At each end of a gripper jaw, the 6 mm sponge lining could start to peel where bottles and hands rub it; this small fastener holds it down. The jaw is 3 mm steel with a 4.5 mm hole, 12 mm from its end and 10 mm from its top edge. The lining has an 8.5 mm hole in the same place. An M4 x 6 screw comes from the jaw's outer side. A bottle may stand right at this spot, so everything hard has to stay at least 1.5 mm below the sponge's free face. The place is wet, and 40 are needed a year.

A screw and washer would crush the sponge by however much the fitter tightened them. This is a flanged nut instead: its 8 mm boss passes through the lining and seats on the steel, so the squeeze is fixed.

The boss is 3 mm long, half the lining's thickness, and the flange 1 mm thick. The top therefore lies 4 mm above the jaw and 2 mm under the sponge's face. The screw reaches 3 mm past the jaw, so its tip stays 3 mm under.

The flange is a hexagon 16 mm across flats: wide enough to hold the sponge, inside both edges, and with flats to hold against the screw. It is turned, drilled, tapped M4 and parted off 303 hexagon bar in one chucking; 303 cuts freely and resists the wet.

The model, in FreeCAD:

```python
"""Pad clamp. A flanged nut; z = 0 seats on the jaw."""

import math

import FreeCAD as App
import Part
from FreeCAD import Vector

PAD_T = 6
PAD_CLAMP, PAD_CLAMP_T = 16, 1  # its flange is sunk in the pad's end, so that this can't peel; it and the screw stay clear of the glass
PAD_BOSS_D = 8
PAD_BOSS_L = PAD_T / 2
LEAD_IN = 0.5

corner_r = PAD_CLAMP / 2 / math.cos(math.radians(30))
corners = [
    Vector(
        corner_r * math.cos(math.radians(60 * i)),
        corner_r * math.sin(math.radians(60 * i)),
        PAD_BOSS_L,
    )
    for i in range(6)
]
flange = Part.Face(Part.makePolygon(corners + corners[:1])).extrude(Vector(0, 0, PAD_CLAMP_T))
boss = Part.makeCylinder(PAD_BOSS_D / 2, PAD_BOSS_L)
boss = boss.makeChamfer(LEAD_IN, [e for e in boss.Edges if e.CenterOfMass.z < 0.01])
clamp = flange.fuse(boss).removeSplitter()
clamp = clamp.cut(Part.makeCylinder(4 / 2, PAD_BOSS_L + PAD_CLAMP_T))  # M4

result = clamp
Part.show(result)
```
